- Job: one blade of the air inlet in a charging robot's side door. It lets cabinet air in, throws rain back out, and screens the slotted wall behind it.
- It stands in a steel box, 240 wide inside. From the door's inner face to the slotted wall there is 15.5 of depth.
- Four blades stand above each other, 43 apart; air enters between them.
- Each blade is held by the box's two side walls only.
- Water that strikes it must run toward the outside.
- People wipe the louvre by hand.
- Two doors, four blades each: 1,600 a year.

At 1,600 a year the blade should be one blank and one bend. It is laser-cut from 1.5 mm DC01, which welds readily to the steel box.

- The lip starts 0.3 behind the door's inner face and rises 11 to the bend, which lies 7 behind that face. From there a leaf rises 34 while it leans back from 7 to 15. That leaves 0.5 to the slotted wall.
- The leaf leans about 13° from upright, so rain that hits it runs down onto the lip and off its outer edge.
- The top edge ends about 9 below the next blade's bend, and air enters through a gap of about 10 between the leaf and that blade's lip.
- The lip falls 11 to keep out driven rain. Past a level lip, rain that wind drives flatter than about 33° below level would pass over the leaf beneath and reach the slotted wall. The sloping lip's outer edge hangs about 2 below the top of the blade beneath, so between two blades even level rain strikes one of them. One bend is still enough.
- The length of 240 fills the box, so both ends meet the side walls and are welded there. The bend, though only about 13°, stiffens the blade between them.
- Cut edges are broken by 0.3 on the flat blank, before bending, because hands reach them.

The part in OpenSCAD (millimetres):

```openscad
// Louvre slat.

$fn = 96;

SKIN = 1.5;
EDGE_BREAK = 0.3;  // on the cut edges that a hand meets; sheets too large or too limp to tumble are brushed flat
LOUVRE_X = [-657, -417];
LOUVRE_W = LOUVRE_X[1] - LOUVRE_X[0];
eps = 0.01;

// The lip's outer edge hangs below the top of the blade beneath, against level rain, and stays behind the door's inner face, y = 0
path = [[1.5, -11], [7, 0], [15, 34]];

lip = path[1] - path[0];
blade = path[2] - path[1];
lip_angle = atan2(lip[1], lip[0]);
blade_angle = atan2(blade[1], blade[0]);
turn = blade_angle - lip_angle;

bend_r = 2 * SKIN;  // outside radius of the fold
setback = bend_r * tan(turn / 2);  // from the corner to the end of the fold
middle = (lip_angle + blade_angle) / 2 + 90;
bend_centre = path[1] + bend_r / cos(turn / 2) * [cos(middle), sin(middle)];

// The sheet's thickness along x and its width along y, seen from a cut end
module strip() {
    translate([bend_r - SKIN / 2, 0])
        hull() {
            square([SKIN, LOUVRE_W - 2 * EDGE_BREAK], center = true);
            square([SKIN - 2 * EDGE_BREAK, LOUVRE_W], center = true);
        }
}

// A flat leg that rises from the fold, with its far edge broken on both faces
module leg(length) {
    translate([0, 0, -eps])
        hull() {
            linear_extrude(length + eps - EDGE_BREAK)
                strip();
            linear_extrude(length + eps)
                translate([bend_r - SKIN / 2, 0])
                    square([SKIN - 2 * EDGE_BREAK, LOUVRE_W], center = true);
        }
}

module slat() {
    rotate([90, 0, 90])
        translate(bend_centre) {
            rotate(lip_angle - 90) {
                rotate([90, 0, 0])
                    leg(norm(lip) - setback);
                rotate_extrude(angle = turn)
                    strip();
            }
            rotate(blade_angle - 90)
                rotate([-90, 0, 0])
                    leg(norm(blade) - setback);
        }
}

slat();
```
